- Each corner of a mobile robot shows its state by a coloured light that people must see from the front and from the side. This part is the light's window.
- Datum: outer face of the 2 mm steel skirt, which turns about 87 degrees round the corner on a 70 mm radius.
- Opening in the skirt: 24 mm high, with 5 mm corner radii, running about 80 mm along the front and 70 mm along the side beyond the bend.
- Behind it, a plastic housing has a ledge 2 mm below the datum face, reaching 2 mm into the opening all round. The housing is glued to the back of the skirt on a rim 5 mm wide round the opening.
- A strip of separate LEDs lies 5.5 mm behind the ledge's face and should look like one even band.
- Scuffs and shoe knocks; 5 to 40 °C.
- 400 a year.

The LEDs are only 5.5 mm behind, so a clear window would show them as dots. Opal acrylic spreads the light within its own thickness. It can't bridge wide gaps, though: with 60 LEDs a metre, 16.7 mm apart, the window gets less than a fifth as much light midway between two as over each. With 144 a metre, 6.9 mm apart, it gets about 85%, so the strip must be at least that dense.

The shape is a plain strip with one bend. I laser the outline from flat 3 mm sheet and bend it hot round a former, so no mould is needed for 400 a year.

It rests on the ledge 2 mm below the skirt's face, so at 3 mm thick it stands 1 mm proud. Its outer radius is therefore 71 mm and its inner radius 68 mm.

I keep a gap of 0.3 mm all round: 23.4 mm high in the 24 mm opening, with 4.7 mm corners inside the 5 mm ones. That takes up small errors of the bend, and still leaves 1.7 mm of ledge under every edge for the adhesive. A knock presses this glue line together and does not peel it. But the ledge passes the knock on to the housing, whose own glue line behind the skirt is pulled open, so that one needs a tough structural adhesive, not tape.

The part in CadQuery (millimetres):

```python
"""Light lens, in its place at one front corner. The origin is the middle of the robot in plan, at mid-height of the opening; the front is at -y.
The datum, the skirt's outer face, is the line with shift 0; positive shifts go inward."""

import math
import cadquery as cq

HALF_W, HALF_L, CORNER_R = 463, 662, 70
NOTCH_X = (155, 179)
SKIRT_T = 2
SKIRT_SWEEP = 3
LIGHT_H = 24
LIGHT_X = 317
LIGHT_Y = 510
LENS_T = 3


def tan(a):
    return math.tan(math.radians(a))


def on_sweep(x):
    """The point at x on the swept part of an end skirt."""
    return (x, -HALF_L + (abs(x) - NOTCH_X[1]) * tan(SKIRT_SWEEP))


def light_line(more, shift):
    """Start, arc start, arc middle, arc end and end of the line round the corner, moved inward by shift."""
    turn = 90 - SKIRT_SWEEP
    cx = HALF_W - CORNER_R
    cy = on_sweep(HALF_W)[1] + CORNER_R * tan(turn / 2)
    radius = CORNER_R - shift

    def on_arc(a):
        return (cx + radius * math.cos(math.radians(a)), cy + radius * math.sin(math.radians(a)))

    x, y = on_sweep(LIGHT_X - more)
    sweep = math.radians(SKIRT_SWEEP)
    start = (x - shift * math.sin(sweep), y + shift * math.cos(sweep))
    end = (HALF_W - shift, -LIGHT_Y + more)
    return start, on_arc(-turn), on_arc(-turn / 2), on_arc(0), end


more = -0.3
near = SKIRT_T - LENS_T
far = SKIRT_T
r = 4.7

a = light_line(more, near)
b = light_line(more, far)

result = (
    cq.Workplane("XY")
    .moveTo(*a[0])
    .lineTo(*a[1])
    .threePointArc(a[2], a[3])
    .lineTo(*a[4])
    .lineTo(*b[4])
    .lineTo(*b[3])
    .threePointArc(b[2], b[1])
    .lineTo(*b[0])
    .close()
    .extrude(LIGHT_H / 2 + more, both=True)
    .edges()
    .filter(lambda e: abs(e.Length() - (far - near)) < 0.01)
    .fillet(r)
)
```
